The squeegee of a ride-on scrubber trails from an upright swing axis, the datum, on this arm.

- Bearing tube on the axis: 28 mm outside, passing through the arm.
- Swing: 25° each way, ended against the edges of a chassis-side steel plate 50 mm wide, whose rear face lies 20 mm ahead of the axis.
- Squeegee: flat top under the arm, held by two M8 hand knobs at ±110 mm, 221 mm behind. If it snags, it must pull off to the rear without tools.
- Its hose cuff, 48 mm across, rises 228 mm behind, on the centre line.
- Two fixed castors, which must point straight ahead, with M10 stems at ±170 mm, 147 mm behind; their height must be adjustable.
- The castors together carry 200 N, three times that over sills.
- Wet floor, knocks. 400 a year.

The squeegee's top is flat and every fixing is upright, so a flat plate will do. I laser-cut it from 6 mm S355 and weld it round the bearing tube in a 28.3 mm hole.

The front edge is the swing stop. It slopes back from a rounded nose to a shoulder on each side, and at 25° one slope meets the edge of the chassis-side plate. No extra stop is needed.

For the knobs I cut 9 mm slots that open at the rear edge. Friction holds the squeegee in use, and a snag drags it out. Between the slots the plate is cut back to 168 mm behind the axis, which leaves 36 mm in front of the hose cuff.

The castor holes are tapped M10, so turning the stem sets the height and a nut locks it. Half turns keep the wheels straight, and give steps of 0.75 mm. Just behind the tube the plate is 94 mm wide. There 200 N at 133 mm gives 27 N m and 47 MPa; three times that is 142 MPa, well inside S355.

CAD program (OpenSCAD, mm):

```openscad
// Swing arm. About the swing axis; its front slopes meet the edges of the chassis-side plate at each end of the swing. The knobs sit in slots that open to the rear, so a snagged squeegee pulls off

$fn = 96;

SIDES = [1, -1];  // left, right
CLEARANCE_M8 = 9;  // ISO 273 hole
CLEVIS_FRONT = 882;
EAR_T = 6;
EAR_HALF = 25;
SWING_Y = 908;
SWING = 25;
BOSS_D = 28;
ARM_T = 6;
KNOB_AT = [110, 1129];
CASTOR_AT = [170, 1055];
eps = 0.01;

function xy(c) = [c[0], c[1]];
function unit(v) = v / norm(v);
function turned(v, a) = [v[0] * cos(a) - v[1] * sin(a), v[0] * sin(a) + v[1] * cos(a)];

// The points of the arc that rounds corner p, between its neighbours, to radius r.
function rounded(before, p, after, r) =
    let (
        into = unit(p - before),
        onward = unit(after - p),
        bend = atan2(cross(into, onward), into * onward),
        side = sign(bend),
        centre = p - into * r * tan(abs(bend) / 2) + side * r * [-into[1], into[0]],
        steps = max(2, ceil(abs(bend) / 360 * $fn))
    )
    [for (i = [0 : steps]) centre + side * r * turned([into[1], -into[0]], bend * i / steps)];

// A face through corners [u, v, radius].
module outline(corners) {
    n = len(corners);
    polygon([
        for (i = [0 : n - 1])
            each rounded(xy(corners[(i + n - 1) % n]), xy(corners[i]), xy(corners[(i + 1) % n]), corners[i][2])
    ]);
}

// The corners of a half outline, followed by their mirror image about u = 0.
function both_sides(half) = concat(
    half,
    [for (i = [len(half) - 1 : -1 : 0]) if (half[i][0] != 0) [-half[i][0], half[i][1], half[i][2]]]
);

stop = turned([EAR_HALF, CLEVIS_FRONT + EAR_T - SWING_Y], SWING);
nose = [0, -21];
shoulder = nose + (stop - nose) * 1.4;
knob = KNOB_AT - [0, SWING_Y];
castor = CASTOR_AT - [0, SWING_Y];

module arm() {
    difference() {
        linear_extrude(ARM_T)
            outline(both_sides([
                [nose[0], nose[1], 19],
                [shoulder[0], shoulder[1], 8],
                [62, 90, 30],
                [castor[0] + 20, castor[1] - 20, 16],
                [castor[0] + 20, castor[1] + 18, 16],
                [knob[0] + 24, knob[1] - 24, 20],
                [knob[0] + 20, knob[1] + 14, 10],
                [knob[0] - 22, knob[1] + 14, 10],
                [56, 168, 30]
            ]));

        translate([0, 0, -eps])
            linear_extrude(ARM_T + 2 * eps) {
                circle(d = BOSS_D + 0.3);
                for (side = SIDES) {
                    hull()
                        for (y = [0, 30])
                            translate([side * knob[0], knob[1] + y])
                                circle(d = CLEARANCE_M8);
                    translate([side * castor[0], castor[1]])
                        circle(d = 10);
                }
            }
    }
}

arm();
```
